- Housing of the check valve between a pump and its header; two pumps per unit, 1,000 a year.
- Datum: the face that lands on the header's stub; plus is toward the pump, mm.
- Stub: shoulder 42 across, neck 33.8 up to +3 with an O-ring 33 x 2, then M36 x 1.5 male up to +14.
- Poppet: head 28 across with a 45° sealing cone that is 24 across at +41 when shut. It opens 9 toward minus; its 5 mm nose reaches +51.5.
- Pump: flat face at +53.6, male thread G1 1/2. Between lies a gasket, 44.4 outside, 31 bore, 2 thick, pressed to 1.6.
- A union nut, bore 41.4 with a lip 3 thick, pulls the body to the pump. It must slide back 15 to free the pump.
- 100 l/min, 6 bar, water or glycol mix.

The nut decides the outside. It has to go on from the stub's end and slide back along the body, so the barrel is a plain 41 mm cylinder with a single collar, 44.4 mm across and 3 mm thick, at the pump end. A hexagon standing out from the barrel would block the nut. Two 5 mm holes for a pin spanner turn the body instead. They sit at +42, where the wall around the seat is 8.5 mm thick, and go 3 mm deep.

Inside, the body is turned from one side through its thread: a counterbore of 37 x 3 mm for the O-ring, M36 x 1.5, then a 37 mm chamber. Round the 28 mm head that leaves 459 mm², or 3.6 m/s. The 45° seat narrows to a 24 mm bore, which opens again to 29 mm at the pump.

The chamber's wall is 2 mm, and 6 bar stresses it to 0.6 x 37 / 4 = 5.6 MPa. A spigot 1 mm high on the end face centres the gasket. The material is 316, since coolant fills it.

The part in CadQuery (millimetres):

```python
"""Check body."""

import cadquery as cq

SIDES = (-1, 1)
MOUTH_END = 43
PORT_THREAD, PORT_CORE, PORT_THREAD_END, PORT_SEAL = (36, 1.5), 34.4, 17, (37, 3)
CHAMBER_D = 37
SEAT_D = 24
SEAT_Z = 41
CHECK_L, CHECK_D, SPANNER_HOLE = 52, 41, (5, 3, 42)  # diameter, depth, place
UNION_D = 44.4
UNION_COLLAR = 3
GASKET_BORE = 31
SPIGOT_L = 1
PIPE_D = 32
PIPE_WALL = 1.5
BORE = PIPE_D - 2 * PIPE_WALL

CHAMBER_END = SEAT_Z - (PORT_CORE - SEAT_D) / 2
CHAMBER = [(SEAT_D / 2, MOUTH_END), (SEAT_D / 2, SEAT_Z), (PORT_CORE / 2, CHAMBER_END), (CHAMBER_D / 2, CHAMBER_END), (CHAMBER_D / 2, PORT_THREAD_END),
           (PORT_THREAD[0] / 2, PORT_THREAD_END), (PORT_THREAD[0] / 2, PORT_SEAL[1]), (PORT_SEAL[0] / 2, PORT_SEAL[1]),
           (PORT_SEAL[0] / 2, 0.5), (PORT_SEAL[0] / 2 + 0.3, 0)]
CHECK_SECTION = [(CHECK_D / 2 - 0.3, 0), (CHECK_D / 2, 0.3), (CHECK_D / 2, CHECK_L - UNION_COLLAR), (UNION_D / 2, CHECK_L - UNION_COLLAR), (UNION_D / 2, CHECK_L),
                 (GASKET_BORE / 2, CHECK_L), (GASKET_BORE / 2, CHECK_L + SPIGOT_L), (BORE / 2, CHECK_L + SPIGOT_L), (BORE / 2, MOUTH_END + 6), *CHAMBER]


def turned(half_section):
    return cq.Workplane("XZ").polyline(half_section).close().revolve(360, (0, 0, 0), (0, 1, 0))


d, depth, z = SPANNER_HOLE
body = turned(CHECK_SECTION)
for s in SIDES:
    body = body.cut(cq.Workplane("YZ", origin=(s * CHECK_D / 2, 0, z)).circle(d / 2).extrude(-s * depth))

result = body
```
